Your part takes the torque from a robot joint's reducer to the neighbouring link. All z are from the middle of the seam, positive toward the reducer.

- **Reducer output:** face at z = 15, centring bore 40 and 3 deep; eight M8 threads, 13 deep, on radius 29, first at 22.5°; a 4 mm dowel on that radius at 0°.
- **Link socket:** bore 111, floor at z = −6.5. Sixteen radial M5 × 12 countersunk screws at z = −0.8, first at 11.25°, their tips at radius 48.3; a notch at 0° for a 4 × 10 mm pin, which is pressed into you at z = 0, from radius 50 to 60.
- **Housing:** its front face is at z = 7, with screw heads on radius 50.5 that reach z = 5.1, and it turns against you. A 75 mm lip seal there, z = 7 to 14, runs on you.
- A cable grommet, 30 across outside, lines the middle.

Peak torque and bending are each 410 N m. The joint doesn't lift this part, so weight matters little. Yearly need: 1,000.

Weight is free here, while a seal rubs on the part and eight highly tightened M8 heads press on it. That points to C45 steel, turned, drilled and blackened; the black layer is about 1 µm and leaves the fits alone.

A disc 110.94 mm across fills the link's socket and takes the radial threads. It ends at z = 4.3, which leaves 0.8 mm to the housing's screw heads. Behind it a 75 mm hub carries the seal, and a 39.96 mm pilot, 2.5 mm long, centres the flange in the reducer.

Torque passes by friction. With about 25 kN a screw and a friction of 0.15, it holds 8 × 25 × 0.15 × 29 = 870 N m, twice the peak. The dowel only sets the angle.

The M8 heads are sunk 8.3 mm, below the face that meets the socket. That leaves 13.2 mm under each head, so a 25 mm screw has 11.8 mm of thread in the reducer.

CAD program (CadQuery, mm):

```python
"""Shoulder output flange."""

import math
import cadquery as cq

SLIP = 0.04
SEAM_PLAY = 0.06
LEAD_IN = 0.5
SEAM_GAP = 0.5  # between a socket's end and the face that turns over it
SEAM_DRAW = 0.1  # a spigot's threads lie so much further out than the countersinks, whose cones draw it onto the socket's floor
RING_THICK = 1.5
PILOT = 3  # depth of the spigot that centres the output flange
PITCH = {5: 0.8}
CLEARANCE = {8: 9}
COUNTERBORE = {8: 15}
SUNK_HEAD, SUNK_BELOW = 2, 0.2  # DIN 7991 head over thread; its depth under a round face

# z runs from the middle of the seam at the joint's output to its cap.
d, ring = 124, 13
socket_d, seam_screw, front_wall, dowel = 111, (5, 12, 16), 8, 4
seal = (75, 85, 7)
flange_screw, flange_screw_r, flange_bore = (8, 25, 8), 29, 30
flange_pilot, flange_top = 40, 4.3

lip_r = d / 2 - RING_THICK
gear_z = ring / 2 + SEAM_GAP + front_wall
spigot_r = (socket_d - SEAM_PLAY) / 2
hub_r, pilot_r, top = seal[0] / 2, (flange_pilot - SLIP) / 2, gear_z + PILOT - 0.5

# Toward the lip's root, which leaves metal between the countersinks and its end.
seam_sink = SUNK_HEAD * seam_screw[0] + 2 * SUNK_BELOW
seam_screw_z = seam_sink / 2 + 0.5 - ring / 2
dowel_l = 10
seam_pin_r = lip_r - 0.5 - dowel_l  # where the pin's inner end lies
flange_head_depth = flange_screw[0] + 0.3


def radial_hole(z, steps):
    """A hole from the spigot's face inward along x, through (radius, depth) steps, with the drill's point."""
    points = [(spigot_r + 0.5, 0), (spigot_r + 0.5, steps[0][0])]
    start = None
    for r, depth in steps:
        if start is not None:
            points.append((spigot_r - start, r))
        points.append((spigot_r - depth, r))
        start = depth
    r, depth = steps[-1]
    points.append((spigot_r - depth - r * math.tan(math.radians(31)), 0))
    return (
        cq.Workplane("XY", origin=(0, 0, z))
        .polyline(points)
        .close()
        .revolve(360, (0, 0, 0), (1, 0, 0))
    )


inner_edge = cq.selectors.RadiusNthSelector(0)

flange = (
    cq.Workplane("XY", origin=(0, 0, -ring / 2))
    .circle(spigot_r)
    .extrude(flange_top + ring / 2)
    .faces("<Z").edges().chamfer(0.6)
    .faces(">Z").edges().chamfer(0.3)
    .faces(">Z").workplane(origin=(0, 0, 0))
    .circle(hub_r)
    .extrude(gear_z - flange_top)
    .faces(">Z").edges().chamfer(0.8)
    .faces(">Z").workplane(origin=(0, 0, 0))
    .circle(pilot_r)
    .extrude(top - gear_z)
    .faces(">Z").edges().chamfer(LEAD_IN)
    .faces("<Z").workplane(origin=(0, 0, 0))
    .hole(flange_bore)
    .faces("<Z").edges(inner_edge).chamfer(1)
    .faces(">Z").edges(inner_edge).chamfer(LEAD_IN)
)

# The flange's screws and its dowel, from the front face
size, _, count = flange_screw
flange = (
    flange.faces("<Z").workplane(origin=(0, 0, 0))
    .polarArray(flange_screw_r, 180 / count, 360, count)
    .cboreHole(CLEARANCE[size], COUNTERBORE[size], flange_head_depth)
    .faces("<Z").workplane(origin=(0, 0, 0))
    .pushPoints([(flange_screw_r, 0)])
    .hole(dowel + 0.02)
)

# The seam screws' threads, and the pin's hole
size, length, count = seam_screw
reach = spigot_r - (lip_r - SUNK_BELOW - length)
thread_depth = round(reach + 2 * PITCH[size], 1)
thread = radial_hole(
    seam_screw_z + SEAM_DRAW,
    [(size / 2, thread_depth), ((size - PITCH[size]) / 2, thread_depth + 2.5 * PITCH[size])],
)
for n in range(count):
    flange = flange.cut(thread.rotate((0, 0, 0), (0, 0, 1), (n + 0.5) * 360 / count))

flange = flange.cut(radial_hole(0, [(dowel / 2, round(spigot_r - seam_pin_r + 0.5, 1))]))

result = flange
```
